Between a drone's engine and each of its two plastic fuel tanks something must stop the exhaust's heat. Lengths run from the aircraft's middle toward its end. Wrapped exhaust pipes reach to 296 mm, and the tank, 610 mm wide, begins at 390 mm and may bulge by 11 mm. The belly sheet's top lies 212.5 mm above the ground and an equipment tray's underside at 812 mm. Both are screwed to this piece with M4 at 355 mm, 130 mm either side of the centre line, and it props the tray. A 10 mm fuel hose and a pump lead cross it at 782 mm height, within 55 mm of the centre line. At one of the two tanks a 3 mm sensor lead crosses too, at 790 mm height and 62 mm from the centre line. Cooling air should pass above the tank, whose top is at 740 mm. We need 80 a year.

Most of the heat arrives as radiation, so a thin bright sheet with air on both sides does the work. I take 0.8 mm 5052, laser-cut, bent on the brake and left unpainted to throw the heat back.

It is a channel, 600 mm wide and 598 mm high. Its web stands at 368 mm, which leaves 22 mm to the tank, and 11 once that has bulged. The two 22 mm flanges point toward the engine, and leave this gap free. They also stiffen the edges and carry the screws.

Each flange has two 6.1 mm holes for M4 rivet nuts, because 0.8 mm holds no thread. The nuts' heads fill the 0.8 mm left at top and bottom.

Three windows, 170 × 64 mm, lie round 768 mm height, almost wholly above the tank's top. Air flows through all three, and the middle one also passes hose and leads. Left bare, its edge would be 0.8 mm sheet, 12 mm above a fuel hose that shakes with the engine and could chafe through. So this window gets rubber edge trim all round, 450 mm of it, glued on before the shield goes in. I take nitrile, because EPDM swells in petrol, with lips 7 mm deep, because the sheet is flat for only 8 mm above the window. The tank's wall temperature must be measured on the first engine run.

The part in build123d (millimetres):

```python
"""Heat shield. Stands between engine and tank, from belly to tray.
x runs toward the tank from the flanges' free edges, 346 mm from the aircraft's middle; z runs up from the shield's underside, 213.3 mm above the ground."""

import functools
import math
from typing import NamedTuple
from build123d import *

RAIL_TUBE, BEAM_TUBE = (25, 25, 2.5), (25, 50, 2.5)
RAIL = RAIL_TUBE[0]
BOTTOM_Z = 250
FLOOR_Z = BOTTOM_Z + RAIL / 2
KEEL_Z = FLOOR_Z - BEAM_TUBE[1]
SHEET = 0.8
NUT_FLANGE = 0.8
SHIELD_X, SHIELD_W, SHIELD_FLANGE, SHIELD_SCREW_Y, SHIELD_WINDOW, SHIELD_WINDOW_Z = 368, 600, 22, 130, (64, 170, 12), 768
TRAY_Z = 812
NUT_HOLE = {4: 6.1, 6: 9.1}


def both(value):
    return (-value, value)


class Strip(NamedTuple):
    """Sheet bent across its length: flat legs along x, and between them bends (angle, inner radius), upward if positive.
    A cut is (segment, how far along it, y, size): legs and bends count in turn from 0, in mm and in degrees; size is a diameter or (length, width, corner radius)."""

    thickness: float
    width: float
    legs: tuple
    bends: tuple = ()
    cuts: tuple = ()

    def along(self, segment, amount):
        """The place on the underside."""
        place = Location()
        for k in range(segment + 1):
            if k % 2 == 0:
                place *= Pos(amount if k == segment else self.legs[k // 2], 0, 0)
            else:
                angle, radius = self.bends[k // 2]
                centre = self.thickness + radius if angle > 0 else -radius
                place *= Pos(0, 0, centre) * Rot(0, -math.copysign(amount if k == segment else angle, angle), 0) * Pos(0, 0, -centre)
        return place

    def laid(self, segment, amount, target):
        """Where the piece lies when that place of it is at target."""
        return target * self.along(segment, amount).inverse()


@functools.cache
def punch(size):
    with BuildPart() as tool:
        with BuildSketch():
            if isinstance(size, tuple):
                RectangleRounded(*size)
            else:
                Circle(size / 2)
        extrude(amount=10, both=True)
    return tool.part


BEND_R = 2
SHIELD_SCREWS = [(SHIELD_X - SHIELD_FLANGE / 2 - 2, y) for y in both(SHIELD_SCREW_Y)]
SHIELD_Z, SHIELD_LEG = KEEL_Z + NUT_FLANGE, SHIELD_FLANGE - SHEET - BEND_R
SHIELD_WEB = TRAY_Z - NUT_FLANGE - SHIELD_Z - 2 * (SHEET + BEND_R)
SHIELD_NUTS = [(segment, amount, y) for x, y in SHIELD_SCREWS for segment, amount in ((0, x + SHIELD_FLANGE - SHIELD_X), (4, SHIELD_X - SHEET - BEND_R - x))]
# The middle window's edge gets glued nitrile trim, 450 long with lips of 7, to save the fuel hose from chafing
SHIELD = Strip(SHEET, SHIELD_W, (SHIELD_LEG, SHIELD_WEB, SHIELD_LEG), ((90, BEND_R),) * 2,
               (*[(*spot, NUT_HOLE[4]) for spot in SHIELD_NUTS], *[(2, SHIELD_WINDOW_Z - SHIELD_Z - SHEET - BEND_R, y, SHIELD_WINDOW) for y in (-190, 0, 190)]))
strip = SHIELD

point = lambda segment, amount, z: (p := (strip.along(segment, amount) * Pos(0, 0, z)).position).X * Vector(1, 0) + p.Z * Vector(0, 1)
with BuildPart() as piece:
    with BuildSketch(Plane.XZ) as profile:
        with BuildLine():
            for z in (0, strip.thickness):
                for k, leg in enumerate(strip.legs):
                    Line(point(2 * k, 0, z), point(2 * k, leg, z))
                for k, (angle, _) in enumerate(strip.bends):
                    ThreePointArc(*[point(2 * k + 1, abs(angle) * share, z) for share in (0, 0.5, 1)])
            for end in ((0, 0), (2 * len(strip.bends), strip.legs[-1])):
                Line(point(*end, 0), point(*end, strip.thickness))
        make_face()
    extrude(profile.sketch, strip.width / 2, both=True)
    if strip.cuts:
        add([strip.along(segment, amount) * Pos(0, y, 0) * punch(size) for segment, amount, y, size in strip.cuts], mode=Mode.SUBTRACT)

result = piece.part
```
